- Sits on the inside of a hull wall made of three stacked hollow rails, and takes the bolts of one wheel's carrier, which is outside.
- Datum: the wheel's axis, seen square to the wall. The rails cover heights 20 to 260, each 80 high.
- Six M8 carrier bolts: 60 either side, at heights 40, 80 and 120. Each runs through its rail in a tube, 12.7 across and flush with both faces, which takes the clamping. A kerb pulls 3.0 kN on each of the top two.
- The top rail has a slot at height 240 for M8 nuts; the wheel's load should reach this rail too.
- A cable sleeve, 30 across, passes at height 50 on the centreline. Its 36 mm flange rests on this part.
- Mass matters. Dry side of the hull.
- 80 a year.

The carrier's bolts pass through the lower two rails only. To bring in the third, the plate runs from height 24 to 256 and takes two M8 screws at 240, 35 either side of the middle.

It is flat with through holes only, so it is laser-cut from 10 mm 6061-T6 plate and tumbled. The thickness spreads each bolt's pull over the rail.

Round the six bolts it is 144 wide, which leaves 7.5 of metal outside the 9 mm holes. Above them it tapers to 96, since only two screws are left to reach. A window from height 80 to 222 leaves two legs, each about 28 wide, and saves about 0.3 kg.

The cable hole is 31, half a millimetre clear round the sleeve and still well covered by its flange.

The model, in FreeCAD:

```python
"""Backing plate."""

import math

import FreeCAD as App
import Part
from FreeCAD import Vector

TYRE_D = 560
AXLE_Z = TYRE_D / 2
SIDES = (-1, 1)  # either side of the centreline
CLEAR = {3: 3.4, 4: 4.5, 5: 5.5, 6: 6.6, 8: 9}
MODULE = 40
HULL_LOW = 300
RAIL_H = 2 * MODULE
HULL_TOP = HULL_LOW + 3 * RAIL_H
SLOT_Z = [HULL_LOW + MODULE * (k + 0.5) for k in range(6)]
LEAD_R = 50
CARRIER_W = 144
CARRIER_TOP = 135
CARRIER_BOLTS = [(s * 60, z - AXLE_Z) for z in SLOT_Z[:3] for s in SIDES]
SLEEVE_D = 30
BACKING_T = 10
BACKING_Y = (HULL_LOW + 4 - AXLE_Z, HULL_TOP - 4 - AXLE_Z)
BACKING_SCREWS = [(s * 35, SLOT_Z[-1] - AXLE_Z) for s in SIDES]
BACKING_TOP_W = 96
BACKING_WINDOW = [(42, 80, 10), (42, 140, 40), (27, 222, 10)]  # one side of it


def outline(points):
    """A face through (u, v, corner radius)."""
    corners = [Vector(u, v, 0) for u, v, radius in points]
    arcs = []
    for i, (u, v, radius) in enumerate(points):
        corner = corners[i]
        back = (corners[i - 1] - corner).normalize()
        ahead = (corners(i + 1) if callable(corners) else corners[(i + 1) % len(corners)]) - corner
        ahead.normalize()
        half = back.getAngle(ahead) / 2
        setback = radius / math.tan(half)
        middle = corner + (back + ahead).normalize() * (radius / math.sin(half) - radius)
        arcs.append((corner + back * setback, middle, corner + ahead * setback))
    edges = []
    for i, (start, middle, end) in enumerate(arcs):
        edges.append(Part.Arc(start, middle, end).toShape())
        edges.append(Part.LineSegment(end, arcs[(i + 1) % len(arcs)][0]).toShape())
    return Part.Face(Part.Wire(edges))


side = [(CARRIER_W / 2, BACKING_Y[0], 8), (CARRIER_W / 2, CARRIER_TOP, 20), (BACKING_TOP_W / 2, BACKING_Y[1], 8)]
plate = outline(side + [(-p[0], *p[1:]) for p in side[::-1]]).extrude(Vector(0, 0, BACKING_T))
window = outline(BACKING_WINDOW + [(-p[0], *p[1:]) for p in BACKING_WINDOW[::-1]])
cuts = [window.extrude(Vector(0, 0, BACKING_T))]
for x, y in CARRIER_BOLTS + BACKING_SCREWS:
    cuts.append(Part.makeCylinder(CLEAR[8] / 2, BACKING_T, Vector(x, y, 0)))
cuts.append(Part.makeCylinder(SLEEVE_D / 2 + 0.5, BACKING_T, Vector(0, LEAD_R, 0)))

result = plate.cut(cuts)
Part.show(result)
```
